- One flat side of a belt guard, between the large pulley and the bearing housing that carries it.
- Datum: the pulley's axis; x points toward the motor, z along the axis.
- It is welded to the edge, at z = -145, of a U-shaped band: outside radius 109.7 mm round the axis, with straight legs to x = 95.
- The pulley's face turns at z = -148.
- The housing, 64 mm in diameter, passes through the plate's plane. It is already in place when the guard slides on in the +x direction.
- A cross plate at x = 95 to 100 has a gap 158 mm wide for the belts. A hood with its own cover plate begins at x = 100; that plate can also close openings left here.
- Yearly: 300. Knocks and wash water only.

Since the housing is already there, a closed hole would not go on. The plate has a slot instead, open toward the motor. It is 68 mm wide, which leaves 2 mm on each side of the housing, and ends in a half circle round the axis. The hood's cover plate closes the part that stays open.

The outline follows the band's outside, so that the edges line up for stitch welds. Beyond the band a tongue 152 mm wide reaches through the gap in the cross plate, with 3 mm to spare on each side. It stops at x = 99, 1 mm short of the hood, so the belts stay covered where they cross.

The plate carries nothing, so 1.5 mm 304 is enough. It lies on the band's edge and stays 3 mm clear of the pulley. The laser cuts it flat, with no bends.

CAD program (OpenSCAD, mm):

```openscad
// Guard back. Slotted, to slide on past the housing; it reaches through the bracket's cross plate to the hood.
//
// Drawn with z = 0 on the band's edge, which is z = -145 in the brief; the pulley lies below.

$fn = 96;

PLATE = 5;
SHEET = 1.5;
BRACKET_W = 220;
BRACKET_X = 100;
BELT_GAP_W = 158;
GUARD_R = BRACKET_W / 2 - 0.3;
GUARD_TOP = BRACKET_X - PLATE;
GUARD_SLOT = 68;

module guard_outline() {
    polygon(concat(
        [[GUARD_TOP, -GUARD_R], [GUARD_TOP, GUARD_R]],
        [for (a = [90:1:270]) GUARD_R * [cos(a), sin(a)]]
    ));
}

module tongue() {
    translate([0, -(BELT_GAP_W - 6) / 2])
        square([BRACKET_X - 1, BELT_GAP_W - 6]);
}

module slot() {
    hull()
        for (x = [0, 2 * GUARD_TOP])
            translate([x, 0])
                circle(d = GUARD_SLOT, $fn = 180);
}

module back() {
    linear_extrude(SHEET)
        difference() {
            union() {
                guard_outline();
                tongue();
            }
            slot();
        }
}

back();
```
